- Purpose: hold the wound stator of a wheel hub motor on its fixed axle.
- Datum: the stator's middle, with z along the axle.
- Stator: a laminated ring of 100 mm bore, from z = -15 to 15. Its windings start at 56 mm radius and overhang both faces.
- Axle: steel, with a 22.06 mm seat from z = -8 upwards and a 27 mm shoulder at z = -8. A 6 x 6 x 14 key, centred on z = 3, stands 2.5 above the seat.
- A motor cover turns at z = 26.
- Torque: 32 N m at peak, in both directions.
- It sits in a sealed hub and may run 60 K above room temperature. The stator's heat should reach the axle.
- Keep it light, as it is unsprung.
- 200 a year.

Aluminium 6061 suits a part that must be light and pass heat from stator to axle. It grows faster than the steel axle: over 60 K a 22 mm bore opens by about 0.015. The bore is 22.00 on the 22.06 seat, so some 0.045 of grip remains when hot.

The key takes the peak torque by itself: 32 / 0.011 = 2,900 N on 2.5 x 8 mm is 145 MPa, about half the alloy's yield.

The body runs from the axle's shoulder at z = -8 to z = 17. A 104 mm flange, 2 thick, stops the stator at z = 15 and stays inside the coils. The stator is bonded on a 99.94 mm seat. Over that area the peak torque shears the glue with only 0.1 MPa.

Six 25 mm holes take out about 200 g and leave 7 mm spokes; the keyway lies between two of them. Bore and seat are turned in one chucking, so they run true.

The part in FreeCAD (millimetres):

```python
"""Stator carrier."""

import math
import FreeCAD as App
import Part
from FreeCAD import Vector

STATOR_BORE = 100
STACK = 30
CARRIER_SEAT = 22
CARRIER_AT = -8
CARRIER_PCD, CARRIER_HOLE = 64, 25
KEY = (6, 14)


def cos(degrees):
    return math.cos(math.radians(degrees))


def polar(r, degrees, about=(0, 0)):
    return about[0] + r * cos(degrees), about[1] + r * cos(90 - degrees)


def circle_of(pcd, count, start=0):
    return [polar(pcd / 2, start + 360 * k / count) for k in range(count)]


CARRIER_PROFILE = [(CARRIER_SEAT / 2, CARRIER_AT + 0.5), (CARRIER_SEAT / 2 + 0.5, CARRIER_AT), (STATOR_BORE / 2 - 0.8, CARRIER_AT), (STATOR_BORE / 2 - 0.03, CARRIER_AT + 0.8),
                   (STATOR_BORE / 2 - 0.03, STACK / 2), (STATOR_BORE / 2 + 2, STACK / 2), (STATOR_BORE / 2 + 2, STACK / 2 + 2), (CARRIER_SEAT / 2, STACK / 2 + 2)]
CARRIER_KEYWAY = (KEY[0], CARRIER_SEAT / 2 + 2.8)

points = [Vector(r, 0, z) for r, z in CARRIER_PROFILE]
profile = Part.Face(Part.makePolygon(points + points[:1]))
carrier = profile.revolve(Vector(0, 0, 0), Vector(0, 0, -1), 360)

cutters = [Part.makeCylinder(CARRIER_HOLE / 2, 2 * STACK, Vector(x, y, -STACK))
           for x, y in circle_of(CARRIER_PCD, 6, 30)]
cutters.append(Part.makeBox(CARRIER_KEYWAY[1], CARRIER_KEYWAY[0], 2 * STACK,
                            Vector(0, -CARRIER_KEYWAY[0] / 2, -STACK)))
for cutter in cutters:
    carrier = carrier.cut(cutter)

result = carrier.removeSplitter()
Part.show(result)
```
